The white top of a small classroom robot that carries a phone. Sizes in mm: x from the centre plane, y back from the wheel axle, z from the floor.
1. It closes a teardrop base: nose y -54, 114 wide at y 14, tail y 145.5. The base's rim is at z 37.5 from y -27.5 to y 121.5; beyond each end it slopes down over 3.5 to z 32.
2. Six base seats at z 41, with 3.3 holes open from below: (±24, -31), (±46.5, 24), (±35.3, 98).
3. A turntable, 83 across, top at z 67, turns at (0, 22). Behind it, at (0, 88), the top takes a label in an oval recess 42 wide, 40 long and 0.4 deep.
4. A 5.8 button at (0, 125.5), top at z 60.5, is pressed 2 down by a fingertip.
5. Micro USB socket at the tail, z 42.4; plug grip 10.6 wide.
6. Lamps must show through: five within 11 of (0, -36, 49), facing up and forward at 45 degrees; two at (±33, 108, 41). The board of the five lies loose on the base; its upper edge, at (±8.5, -28, 56), must be kept down.
7. Eight loose sensor boards stay seated: four upright, tops at z 32, at (0, -48.5), (±34.4, -34.1), (0, 139.6); four that look out and 45 degrees down, their middles at (±24.5, -42.8, 28), (±27.2, 126.7, 28).
8. Hand load 50 N; 1,000 a year.

The shell must cover, hold down and let light through, all in one piece. At 1,000 a year I mould it in white ABS with a 2.7 mm wall.

Six bosses, 6 mm across at the tip, stand on the base's seats and carry the hand's 50 N. They are cored for 2.9 mm tapping screws from below, so no screw shows on top.

The turntable's opening is 84.4 mm, which leaves 0.7 mm all round. Round the button the wall sinks into a dish of 8 mm radius. The button's hole, 7.3 mm across there, cuts away the dish's bottom and leaves an edge 1.2 mm under the button's top on the nose side; toward the tail the wall slopes away, and the edge lies 5 mm under it. Pressed 2 mm, the button ends 0.8 mm below the edge's high side; a fingertip of 8 mm radius bulges 0.9 mm into the hole, so it can follow the whole stroke.

Over each lamp a hollow inside leaves half the wall, 1.35 mm, and the plastic itself glows. Ribs end 0.15 mm above the upright sensor boards, which then need no screws. Fingers stand 0.1 mm behind the four boards that look down, and two notched ribs keep the lamp board's upper edge down.

The USB window is 11.5 mm wide for the plug's grip. It faces backward, across the mould's opening, and is the one feature that needs a slide.

The model, in CadQuery:

```python
"""Upper shell."""

import math
import cadquery as cq

PAN_Y = 22
WAIST = [(0, -54), (17.5, -51.2), (33, -43), (45.5, -29.5), (53, -12), (57, 14), (56.5, 38), (53.8, 62), (49, 87), (42.5, 110), (33.5, 128), (18, 141), (0, 145.5)]
LEDGE = [(0, -53.1, 40.5), (17.2, -50.3, 40.6), (32.4, -42.2, 41), (44.7, -29, 42), (51.8, -11.6, 43.5), (55, 14, 46), (54.2, 38, 48.7), (50.6, 61, 52),
         (44.3, 83, 55.5), (36, 101, 58.8), (26, 112.5, 61.2), (13.5, 119, 62.6), (0, 121, 63)]
DECK = [(0, -25), (12, -23.4), (23.5, -18.6), (33.5, -10.5), (41.5, 1), (46.2, 17), (45, 37), (39.5, 58), (32.5, 77), (25.5, 93), (18, 105), (9.5, 111.5), (0, 113.5)]
WAIST_Z = 37
DECK_Z = 67
LEDGE_WIDTH, LEDGE_RISE = 2.4, 0.7
BAND_TOP = 37.5
BUMPER_TOP = 32
TOP_STEPS = (-27.5, 121.5)
STEP_RUN = 3.5
SEAM = 0.15
WALL = 2.7
THIN_WALL = 2
DRAFT = 0.75
LABEL_Y, LABEL_SIZE, LABEL_DEPTH = 88, (21, 20), 0.4
BUTTON_Y, BUTTON_D, BUTTON_TOP, BUTTON_TRAVEL, DISH_R = 125.5, 6, 60.5, 2, 8  # a dish lets a fingertip follow the whole stroke
USB_WINDOW = (11.5, 4.5, 3)  # width, depth under and height over the socket's middle: clears the 10.6 wide grip of a micro USB B plug
SHELL_SCREWS = [(24, -31), (46.5, 24), (35.3, 98)]
SHELL_SEAT = 41
SHELL_BOSS = 6
BIG_PILOT = 2.3
TABLE_R = 41.5
TABLE_GAP = 0.7
BOARD_Z, BOARD, SMALL_BOARD = 39.5, 1.6, 1
BOARD_TOP = BOARD_Z + BOARD
SENSOR_BOARD, SENSOR_TONGUE = (10, 1.6, 8.5), (4.2, 3.6)  # width, and height over and under the sensor; width and length of the tongue under it
FLOOR_SENSOR = (1.7, 30)
SENSORS = [(0, -50.2, 180, 0), (25, -43.8, 209, 45), (35.6, -35.3, 226, 0), (0, 141.3, 0, 0), (28, 127.4, -47, 45)]  # x, y, heading, look down
LAMP_BOARD = [(10.5, -12), (15, -6), (15, 6), (5, 13.8)]
LAMP_AT, LAMP_SLOPE, LAMP_RING_R, LAMP_RAMP_X, HOLLOW_R = (-36.4, 49.1), 45, 10.3, 8.5, 11
LAMPS = 5
REAR_LAMP = (33.3, 107.8)


def both(points):
    """The points and their mirror images across the centre plane."""
    return [(side * x, *rest) for x, *rest in points for side in ((1, -1) if x else (1,))]


def boss(points, d, tip, root, draft=DRAFT):
    """Round bosses or cored pockets: d across at the tip, with draft toward the root."""
    radius = d / 2 + abs(tip - root) * math.tan(math.radians(draft))
    return cq.Workplane("XY", origin=(0, 0, root)).pushPoints(points).circle(radius).extrude(tip - root, taper=draft)


def pilots(points, d, mouth, floor, draft=0.6):
    """Cored holes for tapping screws: d across at 4 from the mouth."""
    return boss(points, d + 2 * (4 - abs(floor - mouth)) * math.tan(math.radians(draft)), floor, mouth, draft)


def rib(xs, ys, tip, root):
    """A rib or block: xs by ys at the root, with draft toward the tip."""
    return (
        cq.Workplane("XY", origin=(sum(xs) / 2, sum(ys) / 2, root))
        .rect(xs[1] - xs[0], ys[1] - ys[0])
        .extrude(tip - root, taper=DRAFT)
    )


def polar(r, degrees):
    return r * math.cos(math.radians(degrees)), r * math.sin(math.radians(degrees))


def outward(outline, k):
    """The unit vector in plan that points out of a half outline at its point k."""
    before = outline[k - 1] if k else (-outline[1][0], outline[1][1])
    after = outline[k + 1] if k < len(outline) - 1 else (-outline[-2][0], outline[-2][1])
    return cq.Vector(after[1] - before[1], before[0] - after[0], 0).normalized()


def inset(outline, by, z=None, rise=0):
    """A half outline drawn in by one size, at height z or so much over its own."""
    return [
        cq.Vector(point[0], point[1], point[2] + rise if z is None else z) - outward(outline, k) * by
        for k, point in enumerate(outline)
    ]


def normals(lower, upper):
    """The outward normals of the flank between two half outlines."""
    middle = [((a + b) * 0.5).toTuple() for a, b in zip(lower, upper)]
    return [cq.Vector(0, 0, 1).cross(outward(middle, k)).cross(b - a).normalized() for k, (a, b) in enumerate(zip(lower, upper))]


def crown(lower, upper, share):
    """The outline half way up a flank that swells by a share of its height."""
    return [(a + b) * 0.5 + n * ((b - a).Length * share) for a, b, n in zip(lower, upper, normals(lower, upper))]


def lining(outlines, wall):
    """The outlines between the first and the last, one wall further in."""
    flanks = [normals(a, b) for a, b in zip(outlines, outlines[1:])]
    return [[p - (m + n) * (wall / (1 + m.dot(n))) for p, m, n in zip(outline, below, above)] for outline, below, above in zip(outlines[1:], flanks, flanks[1:])]


def spans(half):
    """A closed spline through a half outline and its mirror image, in lengths of three spans."""
    points = [*half, *(cq.Vector(-p.x, p.y, p.z) for p in half[-2:0:-1])]
    ring = cq.Edge.makeSpline(points, periodic=True, parameters=[float(k) for k in range(len(points) + 1)])
    return [ring.trim(float(k), float(k + 3)) for k in range(0, len(points), 3)]


def hoop(half):
    """The closed wire through a half outline and its mirror image."""
    return cq.Wire.assembleEdges(spans(half))


def flank(lower, upper):
    """The straight faces between two half outlines."""
    return [cq.Face.makeRuledSurface(a, b) for a, b in zip(spans(lower), spans(upper))]


def loft_sides(wires, ruled=False):
    """The four-sided faces of a loft, without its end caps."""
    return [face for face in cq.Solid.makeLoft(wires, ruled).Faces() if len(face.Edges()) == 4]


def skin(outlines, blends):
    """A solid lofted through half outlines from the bottom up; each corner between them is rounded over its blend."""
    faces, start = [], outlines[0]
    caps = [cq.Face.makeFromWires(hoop(outlines[0])), cq.Face.makeFromWires(hoop(outlines[-1]))]
    for below, corner, above, blend in zip(outlines, outlines[1:], outlines[2:], blends):
        legs = [min(blend, 0.45 * (a - c).Length, 0.45 * (b - c).Length) for a, c, b in zip(below, corner, above)]
        first, last = ([c + (p - c).normalized() * leg for p, c, leg in zip(side, corner, legs)] for side in (below, above))
        middle = [(a + b + c * 2) * 0.25 for a, c, b in zip(first, corner, last)]
        faces += flank(start, first) + loft_sides([hoop(first), hoop(middle), hoop(last)])
        start = last
    faces += flank(start, outlines[-1])
    return cq.Solid.makeSolid(cq.Shell.makeShell(faces + caps))


def hollowed(body, room):
    """A body less its room, open at the bottom."""
    walls, rims = [], []
    for solid in (body, room):
        lid = min((face for face in solid.Faces() if face.geomType() == "PLANE"), key=lambda face: face.Center().z)
        walls += [face for face in solid.Faces() if not face.isSame(lid)]
        rims.append(lid.outerWire())
    return cq.Solid.makeSolid(cq.Shell.makeShell(walls + loft_sides(rims, ruled=True)))


def seam(steps, high, low, lift=0):
    """All below the seam between base and shell: high along the sides, low round nose and tail."""
    return (
        cq.Workplane("YZ")
        .polyline([
            (-150, -60), (240, -60), (240, low + lift),
            (steps[1] + STEP_RUN, low + lift), (steps[1], high + lift),
            (steps[0], high + lift), (steps[0] - STEP_RUN, low + lift), (-150, low + lift),
        ])
        .close()
        .extrude(150, both=True)
    )


def shell_body(wall=0):
    """The upper shell's outer body, or the room so far inside it."""
    waist, ledge, foot, deck = inset(WAIST, 0, WAIST_Z), inset(LEDGE, 0), inset(LEDGE, LEDGE_WIDTH, rise=LEDGE_RISE), inset(DECK, 0, DECK_Z)
    outlines = [inset(WAIST, 1.2, BUMPER_TOP - 1), waist, crown(waist, ledge, 0.035), ledge, foot, crown(foot, deck, 0.055), deck, inset(DECK, 6, DECK_Z)]
    if wall:
        outlines = [inset(WAIST, wall - 0.15, BUMPER_TOP - 2), inset(WAIST, wall, WAIST_Z - 1), *lining(outlines, wall)[1:], inset(DECK, 6, DECK_Z - wall)]
    return skin(outlines, [2.5, 20, 1.2, 0.8, 20, 1.8])


def sensor_places():
    """For each infrared sensor: its place on the inner face of the base's low rim, with +y looking out, and how far it looks down."""
    return [
        (cq.Location((side * x, y, 0), (0, 0, 1), side * heading), down)
        for x, y, heading, down in SENSORS
        for side in ((1, -1) if x else (1,))
    ]


def sensor_board_place(down):
    """The board of a sensor that looks down, in its seat: the sensor is at the board's origin and looks along the board's +z."""
    return (
        cq.Location((0, *FLOOR_SENSOR), (1, 0, 0), -down)
        * cq.Location((0, 0, 0), (0, 0, 1), 180)
        * cq.Location((0, 0, 0), (1, 0, 0), 90)
        * cq.Location((0, 0, -SMALL_BOARD))
    )


LAMP_OUTLINE = [*LAMP_BOARD, *((-x, y) for x, y in LAMP_BOARD[::-1])]
LAMP_PLACE = cq.Location((0, *LAMP_AT), (1, 0, 0), LAMP_SLOPE) * cq.Location((0, 0, -SMALL_BOARD))


def button_dish(more=0):
    return cq.Workplane("XZ", origin=(0, BUTTON_Y, BUTTON_TOP - BUTTON_TRAVEL - 0.1 + DISH_R)).sphere(DISH_R + more)


def sensor_keepers(down):
    """Ribs of the upper shell that keep a sensor board in its seat: one over a level board, two with fingers on the back of one that looks down."""
    rim, root = BUMPER_TOP + SEAM, BUMPER_TOP + 14
    if not down:
        return rib((-0.8, 0.8), (-2.2, 4), rim, root), None
    (_, low_y, low_z), (_, high_y, high_z) = (
        (sensor_board_place(down) * cq.Location((0, y, -0.1))).toTuple()[0] for y in (-SENSOR_BOARD[2], -SENSOR_TONGUE[1])
    )
    over_board = (
        cq.Workplane("YZ")
        .polyline([(low_y, low_z), (high_y, high_z), (high_y + 0.2, BAND_TOP + 1), (low_y, BAND_TOP + 1)])
        .close()
        .extrude(SENSOR_BOARD[0], both=True)
    )
    xs, ys = (SENSOR_BOARD[0] / 2 - 1.7, SENSOR_BOARD[0] / 2 + 0.1), (-4, 4)
    ribs = rib(xs, ys, rim, root).mirror("YZ", union=True)
    fingers = rib(xs, ys, low_z, root).intersect(over_board).mirror("YZ", union=True)
    return ribs, fingers


def lamp_room():
    """The lamp board with a little play, and all that lies behind it."""
    return (
        cq.Workplane(cq.Plane(LAMP_PLACE * cq.Location((0, 0, SMALL_BOARD + 0.1))))
        .polyline(LAMP_OUTLINE)
        .close()
        .offset2D(0.1, "intersection")
        .extrude(-10)
    )


def lamp_hollows(body):
    """Over each lamp a hollow leaves half the wall, so that the light comes through."""
    ahead = cq.Plane(LAMP_PLACE).zDir
    beams = []
    for k in range(LAMPS):
        x, y = polar(LAMP_RING_R, 90 + k * 360 / LAMPS)
        beams.append((cq.Vector((LAMP_PLACE * cq.Location((x, y, 0))).toTuple()[0]), ahead))
    beams += [(cq.Vector(x, y, BOARD_TOP), cq.Vector(x / 75, 0.1, 1)) for x, y in both([REAR_LAMP])]
    hollows = []
    for lamp, direction in beams:
        beam = cq.Edge.makeLine(lamp, lamp + direction * 60)
        hit = max(beam.intersect(body).Vertices(), key=lambda vertex: vertex.Z)
        spot = hit.Center()
        normal = min(body.Faces(), key=lambda face: face.distance(hit)).normalAt(spot)
        hollows.append(cq.Solid.makeSphere(HOLLOW_R, spot - normal * (WALL / 2 + HOLLOW_R), normal, 40))
    return hollows


def usb_window(reach=150):
    middle, (wide, down, up) = BOARD_TOP + 1.3, USB_WINDOW
    grow = (reach - 140) * math.tan(math.radians(DRAFT))
    outline = cq.Sketch().rect(wide + 2 * grow, down + up + 2 * grow).vertices().fillet(1.2 + grow)
    return (
        cq.Workplane("XZ", origin=(0, reach, middle + (up - down) / 2))
        .placeSketch(outline)
        .extrude(reach - 133.5, taper=DRAFT)
    )


def make_upper_shell():
    body = shell_body()
    keepers = [(place, *sensor_keepers(down)) for place, down in sensor_places()]
    _, edge_y, edge_z = (LAMP_PLACE * cq.Location((0, LAMP_BOARD[-1][1] - 2.7, 0))).toTuple()[0]

    fittings = boss(both(SHELL_SCREWS), SHELL_BOSS, SHELL_SEAT, DECK_Z).cut(pilots(both(SHELL_SCREWS), BIG_PILOT, SHELL_SEAT, DECK_Z))
    for place, ribs, _ in keepers:
        fittings = fittings.union(ribs.val().moved(place))
    ramp = rib((LAMP_RAMP_X - 0.9, LAMP_RAMP_X + 0.9), (edge_y - 3, edge_y + 2), edge_z - 0.6, DECK_Z).cut(lamp_room())  # notched over the lamp board's upper edge
    fittings = fittings.union(ramp.mirror("YZ", union=True)).union(button_dish(THIN_WALL))

    room = cq.Workplane(obj=shell_body(WALL).fuse(*lamp_hollows(body)).clean()).cut(fittings)

    shell = cq.Workplane(obj=hollowed(body, room.val())).cut(seam(TOP_STEPS, BAND_TOP, BUMPER_TOP, SEAM))
    # turntable opening
    shell = shell.cut(cq.Workplane("XY", origin=(0, PAN_Y, DECK_Z + 1)).circle(TABLE_R + TABLE_GAP).extrude(-WALL - 2))
    # recess for the label
    shell = shell.cut(cq.Workplane("XY", origin=(0, LABEL_Y, DECK_Z - LABEL_DEPTH)).ellipse(*LABEL_SIZE).extrude(1))
    shell = (
        shell.cut(button_dish())
        .cut(boss([(0, BUTTON_Y)], BUTTON_D + 1, BUTTON_TOP - 12, DECK_Z))
        .cut(usb_window())
    )
    for place, _, fingers in keepers:
        if fingers is not None:
            shell = shell.union(fingers.val().moved(place))
    return shell


result = make_upper_shell()
```
